This small shaft carries a belt pulley at one end and drives a strain-wave reducer at the other, in a robot's wrist.

Zero is the outer face of its bearing housing, positive toward the reducer. Two 688 bearings (8 x 16 x 5, sealed, clearance C4) sit at 0 to 5 mm and 18 to 23 mm. The pulley has an 8 mm bore, its belt runs at −7.5 mm, and an M3 set screw points inward there. The reducer's wave generator has an 8 mm bore from 33 to 44.5 mm with a keyway for a 2 x 2 x 8 key, and beyond it an M3 thread on the axis, starting at 44.5 mm. The generator pushes along the axis in both directions and must not shift.

Torque peaks at 1.5 N m, belt pull at 200 N, speed at 3,490 rpm. Once built in, only the pulley's end can be reached. 3,000 a year.

The generator must be held both ways, yet only the far end can be reached. So the shaft is hollow: a long M3 screw passes through a 3.4 mm bore and draws the generator against a shoulder.

That shoulder is 10.5 mm in diameter, from 23 to 33 mm, and also stops the inner bearing. The bearing length is 0.01 mm over 8 mm for a light press. The ends are 0.02 mm under, so pulley and generator slide on.

The keyseat is the weak spot, with 1.1 mm of metal between its floor and the bore. Counting only the 5.6 mm circle below it, 1.5 N m gives about 50 MPa. The belt bends the shaft at the outer bearing: 200 N x 10 mm on 48.6 mm³ is 41 MPa. Both are easy for 42CrMo4, which is turned and drilled through.

A flat 3.5 mm from the axis takes the pulley's set screw.

The model, in CadQuery:

```python
"""Bend input shaft, drawn along y: the brief's zero, the housing's outer face, lies at y = -85, and +y points to the reducer."""

import cadquery as cq

LIGHT_PRESS, BEARING_PRESS = 0.02, 0.01
CLEARANCE = {3: 3.4}

PRONG_WEB = 82
BELT_Y = -92.5
CARTRIDGE_THICK = 3

SMALL_KEY_LENGTH = 8
INPUT_BEARING, CARTRIDGE_FROM, CARTRIDGE_TO = (8, 16, 5), -PRONG_WEB - CARTRIDGE_THICK, -62  # 688
GENERATOR_FROM, GENERATOR_TO, SHAFT_FLAT = -52, -42, 3.5
BEND_SHAFT_FROM, BEND_SHAFT_TO = BELT_Y - 2, GENERATOR_TO + 1

edge = 0.3
bore = CLEARANCE[3] / 2
slide = (INPUT_BEARING[0] - LIGHT_PRESS) / 2
seat = (INPUT_BEARING[0] + BEARING_PRESS) / 2
collar = 10.5 / 2

# (radius, level), with the outside corners broken and slight steps tapered
profile = [
    (bore, BEND_SHAFT_FROM),
    (slide - edge, BEND_SHAFT_FROM),
    (slide, BEND_SHAFT_FROM + edge),
    (slide, CARTRIDGE_FROM),
    (seat, CARTRIDGE_FROM + 0.8),
    (seat, CARTRIDGE_TO),
    (collar - edge, CARTRIDGE_TO),
    (collar, CARTRIDGE_TO + edge),
    (collar, GENERATOR_FROM - edge),
    (collar - edge, GENERATOR_FROM),
    (slide, GENERATOR_FROM),
    (slide, BEND_SHAFT_TO - edge),
    (slide - edge, BEND_SHAFT_TO),
    (bore, BEND_SHAFT_TO),
]
shaft = cq.Workplane("XY").polyline(profile).close().revolve(360, (0, 0, 0), (0, 1, 0))

# flat for the set screw
flat_from, flat_to = BEND_SHAFT_FROM - 6, BELT_Y + 3
flat = (
    cq.Workplane("YZ", origin=(SHAFT_FLAT, (flat_from + flat_to) / 2, 0))
    .rect(flat_to - flat_from, 18)
    .extrude(5 - SHAFT_FLAT)
)

# keyseat
key_from, key_to = GENERATOR_FROM + 1.4, GENERATOR_FROM + 1.6 + SMALL_KEY_LENGTH
keyseat = (
    cq.Workplane("YZ", origin=(2.8, (key_from + key_to) / 2, 0))
    .rect(key_to - key_from, 2)
    .extrude(5 - 2.8)
    .edges("|X")
    .fillet(0.9)
)

result = shaft.cut(flat).cut(keyseat)
```
